- Insulates and carries one phase of a 12 kV breaker; 6,000 a year. x is forward of the pole's axis, z above the base.
- Stands on an earthed shelf, z 68, by four M10 inserts (hexagon 18, 30 high) at x -70 and 54, y ±44.
- Encloses a rubber-jacketed interrupter, 92 across, z 292 to 464, with a 40 mm stem above. Two copper terminals of 45 face the rear at x -111: z 237, to x -47, and z 512, to x 22, with a 25 mm plug to z 533.
- Below the interrupter a 72 mm rod moves 11 upward; a conductor loop needs x -65 to 39, 78 wide, z 212 to 271.
- 42 kV for a minute, 75 kV impulse; 240 mm creepage, in dusty, sometimes damp rooms.
- A short circuit pushes sideways with 1,640 N at z 377; the bar on the upper terminal pulls sideways with 500 N at z 512.
- Each pole gives off about 20 W.

Dust and damp decide the form: 240 mm of surface path must fit between live parts and a shelf close below. I cast epoxy round the interrupter, terminals and inserts, gelled under pressure in a closed mould so that no voids remain.

The column is 120 x 110 mm, which leaves 9 mm of resin beside the jacket. 

Outside, five ribs 9 mm deep right round the column and two on the back of the foot lengthen the path, to be measured on the first casting. Five ribs that lay only at the back and ran out on the flanks would leave a way round the side: 14 + 33 mm over the lower terminal's nose, 123 mm round and down the column and 54 mm over the foot, with the rounded edges about 220 mm, 20 mm short. Carried round, they lie across every way down. The shortest I count is 14 + 27 mm over the nose, 155 mm aslant down the column and its ribs and 57 mm over the foot: 253 mm, with the rounded edges about 250 mm. Inside, a skirt 52 mm long hangs free round the hollow and adds about 2 x 52 = 104 mm. I estimate 245 mm in all, which is tight. The groove behind it opens downward, so dust doesn't settle and one core forms it.

Notches 4 mm high under the foot let air into the hollow.

Just above the foot, counted as a plain ring of 110/99 mm, the push and the bar's pull together give (1,640 N x 261 mm + 500 N x 396 mm) / 45,000 mm³ = 13.9 MPa.

The part in FreeCAD (millimetres):

```python
"""Pole body."""

import math
import FreeCAD as App
import Part
from FreeCAD import Vector


def polar(radius, angle, centre=(0, 0)):
    return (centre[0] + radius * math.cos(math.radians(angle)), centre[1] + radius * math.sin(math.radians(angle)))


def heading(a, b):
    return math.degrees(math.atan2(b[1] - a[1], b[0] - a[0]))


PRESS = 0.025
SHELF_Z = 68
LOWER_Z, TERMINAL_SPACING = 237, 275
UPPER_Z = LOWER_Z + TERMINAL_SPACING
BODY_L, BODY_W, SHOULDER_Z, SHOULDER_R = 120, 110, 510, 9
FOOT_X, FOOT_W, FOOT_TOP = (-88, 72), 120, 116
FOOT_R, FOOT_EDGE_R, FOOT_ROOT_R, BLEND_R = 10, 3.5, 1.2, 4
GUSSET_H, GUSSET_T = 20, 6
VENT_X, VENT_W, VENT_H = (-55, 38), 56, 4
NOSE_X, NOSE_D, NOSE_STEP = -109, 74, -90
DOME_X, DOME_R = 3, 41
BULGE_X, BULGE_TOP, BULGE_EDGE_R = -83, 235, 7
RIBS, RIB_PITCH, RIB_TOP = 5, 14, 181
RIB_X, RIB_DEPTH, RIB_CREST_R = (-93, 71), 9, 3
FOOT_RIBS, FOOT_RIB_X, FOOT_RIB_T = (102, 88), -99, 13
SEAM_X, SEAM_W, SEAM_H = -4, 0.8, 0.3
CROWN_MARK_D, CROWN_MARK_H = 30, 0.4  # left by the mould's vent plug
CAVITY_D, CAVITY_DRAFT = 81, 0.5  # where the flexible link lies
SCREW_POCKET, LOOP_POCKET = (-38, 62, 227), (5, CAVITY_D, 280)  # x, diameter, top: for the link's screws and for its loop
SKIRT_Z, SKIRT_T, SKIRT_GAP = (152, 204), 3.6, 4.5  # hangs free all round the hollow: 245 of creepage, against 240 for 12 kV
SKIRT_EDGE_R, SKIRT_ROOT_R = 1.2, 2
FOOT_BOLTS = [(x, y) for x in (-70, 54) for y in (-44, 44)]
INSERT_D = 18
INSERT_L = 30
INSERT_GROOVE = (16, 12, 5)
TERMINAL_D = 45
TERMINAL_X = -111
TERMINAL_FLAT, TERMINAL_GROOVE, UPPER_END, LOWER_END = 15, (41, -99, 6), 22, -47
PLUG_SEAT, PLUG_D, PLUG_L, PLUG_HEAD = 18, 20, 4, (25, 3)  # over the stem screw
CERAMIC_D = 88
CERAMIC_L = 70
RING_Z = 377
RING_T = 2
CUP_D = 84
CUP_H = 13
CUP_R = 6
BOTTLE_BOTTOM, BOTTLE_TOP = RING_Z - CERAMIC_L - CUP_H, RING_Z + RING_T + CERAMIC_L + CUP_H
STEM_COLLAR = 40
SLEEVE_T = 2
SLEEVE_Z = BOTTLE_BOTTOM - SLEEVE_T
FOIL_X = (-65, -16)
HUB = (0, 0)
ORIGIN, X, Y, Z = Vector(0, 0, 0), Vector(1, 0, 0), Vector(0, 1, 0), Vector(0, 0, 1)


def outline(*rounds):
    """A face of straight lines and arcs, led anticlockwise round (centre, radius) pairs: 0 is a corner, negative a hollow."""
    ways = []
    for (a, from_r), (b, to_r) in zip(rounds, rounds[1:] + rounds[:1]):
        lean = (from_r - to_r) / math.dist(a, b)
        ways.append(heading(a, b) - 90 + (math.copysign(90, lean) if abs(lean) > 1 - 1e-9 else math.degrees(math.asin(lean))))
    edges = []
    for k, (centre, radius) in enumerate(rounds):
        if radius:
            turn = (ways[k] - ways[k - 1]) % math.copysign(360, radius)
            points = [Vector(*polar(radius, ways[k - 1] + share * turn, centre), 0) for share in (0, 0.5, 1)]
            edges.append(Part.Arc(*points).toShape())
        next_centre, next_radius = rounds[(k + 1) % len(rounds)]
        start, end = polar(radius, ways[k], centre), polar(next_radius, ways[k], next_centre)
        if math.dist(start, end) > 1e-6:
            edges.append(Part.LineSegment(Vector(*start, 0), Vector(*end, 0)).toShape())
    return Part.Face(Part.Wire(edges))


def upright(face):
    """A face drawn in XY, stood up in the XZ plane."""
    return face.rotated(ORIGIN, X, 90)


def half_section(*corners):
    """The (radius, z) section of a turned piece."""
    points = [Vector(r, 0, z) for r, z in corners]
    return Part.Face(Part.makePolygon(points + points[:1]))


def groove(root, z, width):
    """The ring to cut for a groove round the z axis, from z on."""
    section = half_section((root / 2, z), (2 * root, z), (2 * root, z + width), (root / 2, z + width))
    return section.revolve(ORIGIN, Z, 360)


def edges_at(shape, z):
    """The level edges at a height."""
    return [e for e in shape.Edges if abs(e.BoundBox.ZMin - z) < 0.1 and abs(e.BoundBox.ZMax - z) < 0.1]


def new_edges(combined, *pieces):
    """The edges along which the joined pieces meet."""
    old = Part.makeCompound([e for piece in pieces for e in piece.Edges if not e.Degenerated])
    found = []
    for edge in combined.Edges:
        if edge.Degenerated:
            continue
        middle = edge.valueAt((edge.FirstParameter + edge.LastParameter) / 2)
        if Part.Vertex(middle).distToShape(old)[0] > 0.01:
            found.append(edge)
    return found


def nose(domed):
    """The epoxy round a terminal, along x."""
    flank = [Vector(NOSE_X, 0, 0), Vector(NOSE_X, NOSE_D / 2 - 0.5, 0), Vector(NOSE_STEP, NOSE_D / 2, 0),
             Vector(NOSE_STEP + 1, NOSE_D / 2 + 1, 0), Vector(DOME_X, DOME_R, 0)]
    edges = Part.makePolygon(flank).Edges
    if domed:
        end = Vector(DOME_X + DOME_R, 0, 0)
        edges.append(Part.Arc(flank[-1], Vector(*polar(DOME_R, 45, (DOME_X, 0)), 0), end).toShape())
    else:
        end = Vector(DOME_X, 0, 0)
        edges.append(Part.LineSegment(flank[-1], end).toShape())
    edges.append(Part.LineSegment(end, flank[0]).toShape())
    boss = Part.Face(Part.Wire(edges)).revolve(ORIGIN, X, 360)
    rim = [e for e in boss.Edges
           if all(abs(v.X - NOSE_X) < 0.01 for v in e.Vertexes) and isinstance(e.Curve, Part.Circle)]
    return boss.makeFillet(2, rim)


def terminal_bar(end, flat_from, top_flat=None):
    """A terminal before it is drilled: along x, with a groove that keys it in the epoxy, and its flats."""
    bar = Part.makeCylinder(TERMINAL_D / 2, end - TERMINAL_X, Vector(0, 0, TERMINAL_X))
    bar = bar.makeFillet(3, edges_at(bar, end))
    bar = bar.makeChamfer(1, edges_at(bar, TERMINAL_X))
    bar = bar.cut(groove(*TERMINAL_GROOVE)).rotated(ORIGIN, Y, 90)
    bar = bar.cut(Part.makeBox(BODY_L, BODY_L, TERMINAL_D, Vector(flat_from, -BODY_L / 2, -TERMINAL_FLAT - TERMINAL_D)))
    if top_flat:
        bar = bar.cut(Part.makeBox(BODY_L, BODY_L, TERMINAL_D, Vector(flat_from, -BODY_L / 2, top_flat)))
    return bar


UPPER_BAR, LOWER_BAR = (UPPER_END, -STEM_COLLAR / 2 - 4, PLUG_SEAT), (LOWER_END, FOIL_X[0] - 2)


def sleeve_outside():
    ceramic, cup, top = CERAMIC_D / 2 + SLEEVE_T, CUP_D / 2 + SLEEVE_T, BOTTLE_TOP + SLEEVE_T
    section = outline(((0, SLEEVE_Z), 0), ((ceramic - 2 * SLEEVE_T, SLEEVE_Z + 2 * SLEEVE_T), 2 * SLEEVE_T),
                      ((ceramic, BOTTLE_TOP - CUP_H + SLEEVE_T), 0),
                      ((cup - CUP_R - SLEEVE_T, BOTTLE_TOP - CUP_R), CUP_R + SLEEVE_T), ((0, top), 0))
    return upright(section).revolve(ORIGIN, Z, 360)


def rounded_slab(rear, front, wide, z, high, radius):
    """An upright body with round ends in plan, and a rounded top edge."""
    plan = outline(((rear + wide / 2, 0), wide / 2), ((front - wide / 2, 0), wide / 2))
    slab = plan.translated(Vector(0, 0, z)).extrude(Vector(0, 0, high))
    return slab.makeFillet(radius, edges_at(slab, z + high))


RIB_R = (BODY_W + 1) / 2 + RIB_DEPTH  # the valleys stand 0.5 off the flanks


def creepage_ribs():
    """Round crests and valleys right round the column, from the top crest at z = 0 downward."""
    crest, low, waves = RIB_CREST_R, -RIBS * RIB_PITCH, []
    for z in range(low + RIB_PITCH, RIB_PITCH, RIB_PITCH):
        waves += [((RIB_R - crest, z), crest), ((RIB_R - RIB_DEPTH + crest, z + RIB_PITCH / 2), -crest)]
    rear, front = RIB_X[0] + RIB_R, RIB_X[1] - RIB_R
    place, middle = Vector(rear, 0, 0), Vector((rear + front) / 2, 0, 0)
    section = upright(outline(((0, low), 0), *waves[:-1], ((0, RIB_PITCH), 0))).rotated(ORIGIN, Z, 90).translated(place)
    half = section.revolve(place, Z, 180).fuse(section.extrude(Vector(front - rear, 0, 0)))  # the back and one flank
    return half.fuse(half.rotated(middle, Z, 180)).removeSplitter()


def mould_seam():
    """Where the mould's halves meet: up both flanks and over the dome. It isn't drawn on the ribs."""
    side = [((FOOT_W / 2 + SEAM_H, SHELF_Z + VENT_H), 0), ((FOOT_W / 2 - FOOT_EDGE_R, FOOT_TOP - FOOT_EDGE_R), FOOT_EDGE_R + SEAM_H),
            ((BODY_W / 2 + SEAM_H, FOOT_TOP + SEAM_H), 0),
            ((BODY_W / 2 - SHOULDER_R, SHOULDER_Z - SHOULDER_R), SHOULDER_R + SEAM_H), ((DOME_R, SHOULDER_Z + SEAM_H), 0)]
    face = outline(*side, ((0, UPPER_Z), DOME_R), *[((-y, z), radius) for (y, z), radius in side[::-1]])
    face = face.rotated(ORIGIN, Vector(1, 1, 1), 120)  # into the YZ plane
    return face.translated(Vector(SEAM_X - SEAM_W / 2, 0, 0)).extrude(Vector(SEAM_W, 0, 0))


def crown_mark():
    return nose(True).common(Part.makeCylinder(CROWN_MARK_D / 2, 2 * DOME_R))


def pole_foot():
    rear, front, side = FOOT_X[0] + FOOT_R, FOOT_X[1] - FOOT_R, FOOT_W / 2 - FOOT_R
    plan = outline(((rear, -side), FOOT_R), ((front, -side), FOOT_R), ((front, side), FOOT_R), ((rear, side), FOOT_R))
    foot = plan.translated(Vector(0, 0, SHELF_Z)).extrude(Vector(0, 0, FOOT_TOP - SHELF_Z))
    foot = foot.makeFillet(FOOT_EDGE_R, edges_at(foot, FOOT_TOP))
    # vents between the four pads
    foot = foot.cut(Part.makeBox(VENT_X[1] - VENT_X[0], 2 * FOOT_W, VENT_H, Vector(VENT_X[0], -FOOT_W, SHELF_Z)))
    return foot.cut(Part.makeBox(2 * FOOT_W, VENT_W, VENT_H, Vector(sum(VENT_X) / 2 - FOOT_W, -VENT_W / 2, SHELF_Z)))


def foot_rib():
    """A tapered rib across the back of the foot, which runs out round the corners."""
    reach = FOOT_RIB_T
    half = (FOOT_W - 1) / 2 - reach
    section = upright(outline(((0, -FOOT_RIB_T / 2), 0), ((0, FOOT_RIB_T / 2), 0),
                              ((RIB_DEPTH - reach, FOOT_RIB_T / 2), 0), ((RIB_CREST_R - reach, 0), RIB_CREST_R)))
    rib = section.translated(Vector(0, -half, 0)).extrude(Vector(0, 2 * half, 0))
    for way in (-1, 1):
        place = Vector(0, way * half, 0)
        rib = rib.fuse(section.translated(place).revolve(place, Vector(0, 0, -way), 180)).removeSplitter()
    return rib.translated(Vector(FOOT_RIB_X + reach, 0, 0))


def gusset():
    root, toe = BODY_L / 2 - GUSSET_T, FOOT_X[1] - FOOT_EDGE_R
    section = half_section((root, FOOT_TOP - 1), (toe, FOOT_TOP - 1),
                           (root, FOOT_TOP + GUSSET_H * (toe - root) / (toe - BODY_L / 2)))
    web = section.translated(Vector(0, -GUSSET_T / 2, 0)).extrude(Vector(0, GUSSET_T, 0))
    return web.makeFillet(GUSSET_T / 3, sorted(web.Edges, key=lambda e: e.Length)[-2:])


def hollow_plan(z, grow=0):
    """The hollow's outline round the flexible link, laid at a height."""
    rear, front = (((x, 0), diameter / 2 + grow) for x, diameter, _ in (SCREW_POCKET, LOOP_POCKET))
    plan = outline(rear, (HUB, CAVITY_D / 2 + grow), front, (HUB, CAVITY_D / 2 + grow))
    return plan.translated(Vector(0, 0, z)).OuterWire


def drafted_hollow(top, bottom, grow, draft):
    """The hollow's outline carried down from top to bottom, widening by the draft."""
    spread = (top - bottom) * math.tan(math.radians(draft))
    return Part.makeLoft([hollow_plan(bottom, grow + spread), hollow_plan(top, grow)], True, True)


def pole_hollow():
    """The room for rod and link. The groove behind the skirt opens downward: no dust settles in it, and one core forms it all."""
    (edge, root), roof = SKIRT_Z, SCREW_POCKET[2]
    hollow = drafted_hollow(root, SHELF_Z, SKIRT_T + SKIRT_GAP, CAVITY_DRAFT)
    hollow = hollow.cut(drafted_hollow(root, edge, SKIRT_T, -CAVITY_DRAFT))
    hollow = hollow.makeFillet(SKIRT_ROOT_R, edges_at(hollow, root))
    hollow = hollow.fuse(drafted_hollow(roof, SHELF_Z, 0, CAVITY_DRAFT)).removeSplitter()
    hollow = hollow.makeFillet(SKIRT_EDGE_R, edges_at(hollow, edge))
    for x, diameter, top in ((0, CAVITY_D, SLEEVE_Z), LOOP_POCKET):
        cone = Part.makeCone(diameter / 2, diameter / 2 - (top - roof) * math.tan(math.radians(CAVITY_DRAFT)), top - roof,
                             Vector(x, 0, roof))
        hollow = hollow.fuse(cone).removeSplitter()
    return hollow


def insert_outside():
    corner = INSERT_D / 2 / math.cos(math.radians(30))
    hexagon = Part.makePolygon([Vector(*polar(corner, 60 * (k % 6)), 0) for k in range(7)])
    return Part.Face(hexagon).extrude(Vector(0, 0, INSERT_L)).cut(groove(*INSERT_GROOVE))


def make_terminal_plug():  # keeps the resin off the stem screw, and rounds the field over it
    plug = Part.makeCylinder(PLUG_HEAD[0] / 2, PLUG_HEAD[1])
    plug = plug.fuse(Part.makeCylinder(PLUG_D / 2 + PRESS, PLUG_L, Vector(0, 0, -PLUG_L))).removeSplitter()
    plug = plug.makeFillet(PLUG_HEAD[1] - 0.5, edges_at(plug, PLUG_HEAD[1]))
    return plug.makeChamfer(0.5, edges_at(plug, -PLUG_L))


body = rounded_slab(-BODY_L / 2, BODY_L / 2, BODY_W, FOOT_TOP, SHOULDER_Z - FOOT_TOP, SHOULDER_R)
for z in (UPPER_Z, LOWER_Z):
    column, boss = body, nose(z == UPPER_Z).rotated(ORIGIN, X, -90).translated(Vector(0, 0, z))
    body = column.fuse(boss).removeSplitter()
    body = body.makeFillet(BLEND_R, new_edges(body, column, boss))

column, bulge = body, rounded_slab(BULGE_X, BODY_W / 2, BODY_W, FOOT_TOP, BULGE_TOP - FOOT_TOP, BULGE_EDGE_R)
body = column.fuse(bulge).removeSplitter()
body = body.makeFillet(BLEND_R, new_edges(body, column, bulge))

body = body.fuse(pole_foot()).removeSplitter()
foot_face = [f for f in body.Faces
             if abs(f.BoundBox.ZMin - FOOT_TOP) < 0.1 and abs(f.BoundBox.ZMax - FOOT_TOP) < 0.1][0]
body = body.makeFillet(FOOT_ROOT_R, min(foot_face.Wires, key=lambda w: w.Length).Edges)

body = body.fuse(creepage_ribs().translated(Vector(0, 0, RIB_TOP))).removeSplitter()
for z in FOOT_RIBS:
    body = body.fuse(foot_rib().translated(Vector(0, 0, z))).removeSplitter()
body = body.fuse(gusset()).removeSplitter()
body = body.fuse(mould_seam()).removeSplitter()
body = body.fuse(crown_mark().translated(Vector(0, 0, UPPER_Z + CROWN_MARK_H))).removeSplitter()

body = body.cut(pole_hollow())
body = body.cut(sleeve_outside())  # what is cast in
body = body.cut(Part.makeCylinder(STEM_COLLAR / 2, UPPER_Z - TERMINAL_FLAT - BOTTLE_TOP, Vector(0, 0, BOTTLE_TOP)))
for z, bar in ((UPPER_Z, UPPER_BAR), (LOWER_Z, LOWER_BAR)):
    body = body.cut(terminal_bar(*bar).translated(Vector(0, 0, z)))
body = body.cut(make_terminal_plug().translated(Vector(0, 0, UPPER_Z + PLUG_SEAT)))
for x, y in FOOT_BOLTS:
    body = body.cut(insert_outside().translated(Vector(x, y, SHELF_Z)))

result = body.removeSplitter()
Part.show(result)
```
